I need one pin to do two things on the lower handle of a hand seamer: carry the jaw link, and give a swinging latch something to hook on.

From the tool's middle plane, the handle's two walls have their outer faces at 7.7 mm each side. They are 2.5 mm thick with 6.5 mm holes. A hardened jaw tail, 10 mm wide with a 6.5 mm hole, turns on the pin between them under 3.7 kN. The pin itself must not turn in the handle.

The latch is a plate lying 10.1 to 12.1 mm out on one side. Its notch has a 2.75 mm corner radius, and its load is only about 41 N. Do not stand out more than 10 mm from the wall there. The pin must be removable with hand tools. Quantity: 20,000 a year, for outdoor use.

A separate stud would need its own hole and fixing, so the head of the link pin becomes the catch. A collar, 9 mm in diameter and 1.8 mm high, seats on the wall and stays 0.6 mm under the latch. From it rises a 5.5 mm stud, 6 mm long, which matches the notch radius and passes right through the latch's plane. The stud has a 1 mm groove near its end.

Below the collar, a 2 mm knurled neck, at least 6.6 mm in diameter, presses into the wall's 6.5 mm hole and keeps the pin from turning. The smooth shank is 6.35 mm: 3,700/(2 × 31.7) = 58 MPa in double shear.

The shoulder is 15.6 mm long, 0.2 mm more than the handle's width, so a washer and M5 lock nut tighten on it without squeezing the walls. The pin is cold headed from 23MnB4, hardened and zinc plated.

The model, in CadQuery:

```python
"""Catch bolt. z = 0 is the outer face of the handle's wall, 7.7 mm from the tool's middle plane, and +z points outward."""

import cadquery as cq

LINK_HOLE = 6.5
PLAY = 0.15  # of a bolt in its holes, before plating
END_PLAY = 0.2
SHEET, INSIDE = 2.5, 10.4
SIDE = INSIDE / 2 + SHEET
M5_D = 5
HEAD_R, CHAMFER = 0.2, 0.5
RIBS, RIB_GRIP = 2, 0.1  # a knurled neck, whose crests rise above this size, keeps the bolt from turning in the handle
COLLAR_D, COLLAR = 9, 1.8  # head of the catch, under the latch
STUD_D, STUD = 5.5, 6  # the catch
GROOVE_D, GROOVE, GROOVE_FROM = 4.7, 1, 3.5
SHOULDER, PLAIN, THREAD = 2 * SIDE + END_PLAY, 0.8, 7.5


def catch_head():
    """The outline (r, z) of the collar and the stud."""
    r, end = STUD_D / 2, COLLAR + STUD
    return [(COLLAR_D / 2, 0), (COLLAR_D / 2, COLLAR - HEAD_R), (COLLAR_D / 2 - HEAD_R, COLLAR), (r, COLLAR), (r, end - CHAMFER), (r - CHAMFER, end), (0, end)]


def shoulder_side():
    """The outline (r, z) of a bolt's shoulder, from its seat up to the head."""
    shank, neck = (LINK_HOLE - PLAY) / 2, (LINK_HOLE + RIB_GRIP) / 2
    return [(shank, -SHOULDER), (shank, -RIBS - HEAD_R), (neck, -RIBS), (neck, 0)]


def bolt():
    """Head on z = 0, shank toward -z."""
    r, tip = M5_D / 2, -SHOULDER - PLAIN - THREAD
    side = shoulder_side()
    neck = side[-1][0]
    return (
        cq.Workplane("XZ")
        .polyline([(0, tip), (r - CHAMFER, tip), (r, tip + CHAMFER), (r, -SHOULDER), *side, *catch_head()])
        .close()
        .revolve(360, (0, 0), (0, 1))
        .edges("%CIRCLE")
        .filter(lambda e: abs(e.Center().z) < 0.01 and abs(e.radius() - neck) < 0.01)
        .fillet(HEAD_R)
    )


groove = (
    cq.Workplane("XY", origin=(0, 0, COLLAR + GROOVE_FROM))
    .circle(STUD_D)
    .circle(GROOVE_D / 2)
    .extrude(GROOVE)
)

result = bolt().cut(groove)
```
